- Carries a servo motor's rotor, drives the machine and turns the encoder.
- Datum: flange face z = 0, z into the motor.
- Output: 35 h6, end at z = -65; key 10 x 8 x 50 centred at -35; M8 in the end. Hubs must clear a fixed pilot reaching z = -3.2.
- Lip seal for 40, z = -1.5 to 6.5.
- Bearings: bore 40, z = 11 to 29, locating both ways; bore 30, z = 187 to 203.
- Rotor core and end rings: bore 46, z = 47 to 163, with tabs 5.9 wide and 2.6 high from z = 55 to 155; an M45 x 1.5 nut clamps them from behind.
- Encoder at z = 211: stub 10 across, 7 long, M4 centre screw, lug 4.9 wide and 2 deep, to align with the tabs.
- Rear opening 30 across.
- Loads: 1,470 N sideways at -35, 490 N either way along, 67 N m.
- 3,000 a year.

C45 bar, turned, milled and ground, suits a stepped shaft 276 long with several close fits. The seal's track is hardened against wear.

The 40 diameter starts at z = -6, so a hub on its shoulder clears the pilot by 2.8. It serves both seal and bearing. A 52 collar at z = 29 locates the bearing from behind and a snap ring in a 37.5 groove from the front. Bending peaks at the bearing's middle: 1,470 x 55 = 81 N m, or 13 MPa; the groove sees about the same. C45 has ample margin even with the notch.

The core's seat is 46.04, a light press that centres it; a 6 mm keyway takes the torque through the tabs. The seat stops 1 short of the nut, which can then draw a short stack tight.

The keyways for key, tabs and encoder lug lie in one line and are milled in one setting, so the encoder's angle follows the rotor's.

The part in build123d (millimetres):

```python
"""Shaft. z = 0 at the flange face; the keyways of the key, the rotor's tabs and the encoder's lug all lie on +x."""

import math
from build123d import *

FLANGE_T = 18
LEAD_IN = 0.5
HOUSING_X, HOUSING_L = FLANGE_T, 179
REAR_X = HOUSING_X + HOUSING_L
REAR_T = 14
FRONT_BEARING, FRONT_BEARING_X = (40, 80, 18), 11  # ISO 15, 6208: bore, outside, width
REAR_BEARING, REAR_BEARING_X = (30, 62, 16), 187  # ISO 15, 6206
KEEPER_X = FRONT_BEARING_X + FRONT_BEARING[2]
COVER_X = REAR_X + REAR_T
STACK_X = 55
STACK_L = 100
SHAFT_OUT, SHAFT_D, SHAFT_CHAMFER = 65, 35, 1.5  # shaft end 35 h6
SHOULDER_X = -6  # a hub that seats on the shoulder turns clear of the pilot
END_THREAD_D, END_THREAD_L = 8, 19  # M8
CENTRE_D = (9.5, 11.5)  # the 60 degree centres at the two ends
KEY = (50, 10, 8)
KEY_X = -35
KEY_SEAT_DEPTH = 5
KEY_SEAT_R = 0.5
KEY_SEAT_W = 9.97  # the middle of 10 P9
SNAP_GROOVE_D = 37.5
SNAP_GROOVE_W = 1.85
COLLAR_D, SEAT_D, NECK_D, TAIL_D, SHOULDER_R = 52, 46, 38, 24, 0.8
PRESS = 0.04
BALANCE_T = 8
NUT = (45, 65, 10)
RELIEF_D, RELIEF_W, NUT_THREAD_L, NUT_DRAW = 42.7, 3, 12, 1  # the seat ends short of the nut, which can then draw a short stack tight
SEAT_X, NUT_X = STACK_X - BALANCE_T, STACK_X + STACK_L + BALANCE_T
SEAT_END, THREAD_END = NUT_X - NUT_DRAW, NUT_X + NUT_THREAD_L
TAB_W = 6
TAB_DEPTH = 3
STUB_D = 10
STUB_BORE_L = 8
ENCODER_SCREW_D = 4
ENCODER_THREAD_L = 19
LUG_SLOT_W = 5
LUG_SLOT_FLOOR = 7.5
HUB_LUG_L = 2
TOP = (Align.CENTER, Align.CENTER, Align.MAX)


def tan(degrees):
    return math.tan(math.radians(degrees))


def half_section(points):
    """A sketch for revolving about z, from corners (radius, z) or (radius, z, fillet)."""
    with BuildSketch(Plane.XZ) as section:
        Polygon(*[p[:2] for p in points], align=None)
        for r, z, size in (p for p in points if len(p) == 3):
            fillet(section.vertices().sort_by_distance((r, z, 0))[0], size)
    return section.sketch


def tap_drill(d):
    return {3: 2.5, 4: 3.3, 5: 4.2, 8: 6.8}[d]


def thread_pitch(d):
    return {3: 0.5, 4: 0.7, 5: 0.8, 8: 1.25}[d]


def drill_depth(d, length):
    """The full diameter of a tap drill runs two pitches past the thread."""
    return length + 2 * thread_pitch(d)


def blind_thread(d, length):
    """The room of a blind tapped hole, from z = 0 down, with the 140 degree point of its drill."""
    r, deep = tap_drill(d) / 2, drill_depth(d, length)
    with BuildPart() as hole:
        revolve(half_section([(0, 0), (d / 2, 0), (d / 2, -length), (r, -length), (r, -deep), (0, -deep - r * tan(20))]), Axis.Z)
    return hole.part


def shaft_steps():
    """(diameter, from, to) along the axis, from the drive end."""
    return [(SHAFT_D, -SHAFT_OUT, SHOULDER_X), (FRONT_BEARING[0], SHOULDER_X, KEEPER_X), (COLLAR_D, KEEPER_X, SEAT_X), (SEAT_D + PRESS, SEAT_X, SEAT_END),
            (NUT[0], SEAT_END, THREAD_END), (NECK_D, THREAD_END, REAR_BEARING_X), (REAR_BEARING[0], REAR_BEARING_X, REAR_BEARING_X + REAR_BEARING[2]),
            (TAIL_D, REAR_BEARING_X + REAR_BEARING[2], COVER_X)]


def shaft_chamfer(d):
    return {SHAFT_D: SHAFT_CHAMFER, FRONT_BEARING[0]: LEAD_IN, SEAT_D + PRESS: LEAD_IN}.get(d, 1)


def shaft_profile(steps):
    """(radius, z) corners of the shaft, with a chamfer at each outside edge."""
    corners = []
    for k, (d, start, end) in enumerate(steps):
        r, size = d / 2, shaft_chamfer(d)
        corners += [(r - size, start), (r, start + size)] if k == 0 or steps[k - 1][0] < d else [(r, start)]
        corners += [(r, end - size), (r - size, end)] if k == len(steps) - 1 or steps[k + 1][0] < d else [(r, end)]
    return corners


def keyway(length, width, depth):
    """The room of a keyway along z; its floor, rounded at the edge, lies on x = 0."""
    with BuildPart() as room:
        with BuildSketch(Plane.YZ):
            SlotOverall(length, width, rotation=90)
        extrude(amount=depth + 1)
        fillet(room.faces().sort_by(Axis.X)[0].edges(), KEY_SEAT_R)
    return room.part


steps = shaft_steps()
roots = [(min(a[0], b[0]) / 2, a[2]) for a, b in zip(steps, steps[1:]) if a[2] != SEAT_END]
with BuildPart() as shaft:
    with BuildSketch(Plane.XZ) as section:
        Polygon((0, -SHAFT_OUT), *shaft_profile(steps), (0, COVER_X), align=None)
        fillet([v for v in section.vertices() if any(math.dist((v.X, v.Y), root) < 0.01 for root in roots)], SHOULDER_R)
        with Locations((SNAP_GROOVE_D / 2, FRONT_BEARING_X)):
            Rectangle(5, SNAP_GROOVE_W, align=(Align.MIN, Align.MAX), mode=Mode.SUBTRACT)
        with Locations((RELIEF_D / 2, SEAT_END)):
            Rectangle(5, RELIEF_W, align=Align.MIN, mode=Mode.SUBTRACT)
    revolve(axis=Axis.Z)
    with Locations((SHAFT_D / 2 - KEY_SEAT_DEPTH, 0, KEY_X)):
        add(keyway(KEY[0], KEY_SEAT_W, KEY_SEAT_DEPTH), mode=Mode.SUBTRACT)
    with Locations((SEAT_D / 2 - TAB_DEPTH, 0, (STACK_X + THREAD_END + 1) / 2)):
        add(keyway(THREAD_END + 1 - STACK_X + TAB_W, TAB_W, TAB_DEPTH), mode=Mode.SUBTRACT)
    with Locations((LUG_SLOT_FLOOR, 0, COVER_X)):
        add(keyway(2 * HUB_LUG_L + LUG_SLOT_W, LUG_SLOT_W, TAIL_D / 2 - LUG_SLOT_FLOOR), mode=Mode.SUBTRACT)
    with Locations(Plane.XY.offset(-SHAFT_OUT).reverse()):
        add(blind_thread(END_THREAD_D, END_THREAD_L), mode=Mode.SUBTRACT)
        Cone(0, CENTRE_D[0] / 2, CENTRE_D[0] / 2 / tan(30), align=TOP, mode=Mode.SUBTRACT)
    with Locations((0, 0, COVER_X)):
        add(blind_thread(ENCODER_SCREW_D, ENCODER_THREAD_L), mode=Mode.SUBTRACT)
        Cylinder(STUB_D / 2, STUB_BORE_L, align=TOP, mode=Mode.SUBTRACT)
        Cone(0, CENTRE_D[1] / 2, CENTRE_D[1] / 2 / tan(30), align=TOP, mode=Mode.SUBTRACT)

result = shaft.part
```
